- Pivot for the claw of a tailgate latch, and one of four ties between its two steel plates.
- The plates are 3 mm (rear) and 2.5 mm (front) thick, 15.3 mm apart, and are punched to suit the stud. Levels count from the rear plate's front face.
- The claw is 5 mm thick with a 6 mm bore, and turns freely right behind the front plate.
- It brings 4.4 kN sideways at level 12.65.
- A torsion spring lies round the stud between levels 1.5 and 10. Its inside shrinks to 9.2 mm when fully wound.
- A plastic housing with a 1.5 mm floor and an 11.2 mm hole is located by the stud.
- In front, the end stands in a 6.8 mm hole of the cover and must stay below level 21.
- 30,000 a year, in a wet, salty place.

The stud has to hold two plates for good, so both ends are riveted. That rules out hardening. It is cold headed from 23MnB4 wire, whose steps all leave the die along the axis, and zinc plated.

From the back, an 11 mm collar bears on the rear plate and centres the housing. A 9 mm barrel follows up to level 10 and stays inside the spring even when that is fully wound. Its shoulder and the front plate leave 5.3 mm for the 5 mm claw, so the claw has 0.3 mm of end float. The journal is 5.85 mm, 0.15 under the bore.

The front tail is the thinnest section, 4.5 mm or 15.9 mm². If it took the whole 4.4 kN, the shear would be 280 MPa. The rear tail is 8 mm. The front head, 5.8 mm wide, ends at level 20.7, just below the cover's face.

The part in CadQuery (millimetres):

```python
"""Claw stud."""

import cadquery as cq

PLATE_T = 3
FLOOR = 1.5
WALL_TOP = 15.3
LOCK_T = 5
FRONT_T = 2.5
END_FLOAT = 0.3
SHOULDER = WALL_TOP - LOCK_T - END_FLOAT
BORE = 6
PLAY = 0.15
JOURNAL = BORE - PLAY, WALL_TOP
CLAW_STUD = dict(rear_head=(11, 2.2), rear=8, shank=[(11, FLOOR), (9, SHOULDER), JOURNAL], front=4.5, front_head=(5.8, 2.9))


def lengths(shank):
    starts = [0] + [end for _, end in shank]
    return [(d, end - start) for (d, end), start in zip(shank, starts)]


def make_stud(rear_head, rear, shank, front, front_head):
    """A shouldered stud with both ends riveted."""
    steps = [rear_head, (rear, PLATE_T), *lengths(shank), (front, FRONT_T), front_head]
    z = -PLATE_T - rear_head[1]
    stud = cq.Workplane("XY")
    for d, length in steps:
        stud = stud.union(cq.Workplane("XY", origin=(0, 0, z)).circle(d / 2).extrude(length))
        z += length
    return stud.faces("<Z or >Z").edges().fillet(0.4)


result = make_stud(**CLAW_STUD)
```
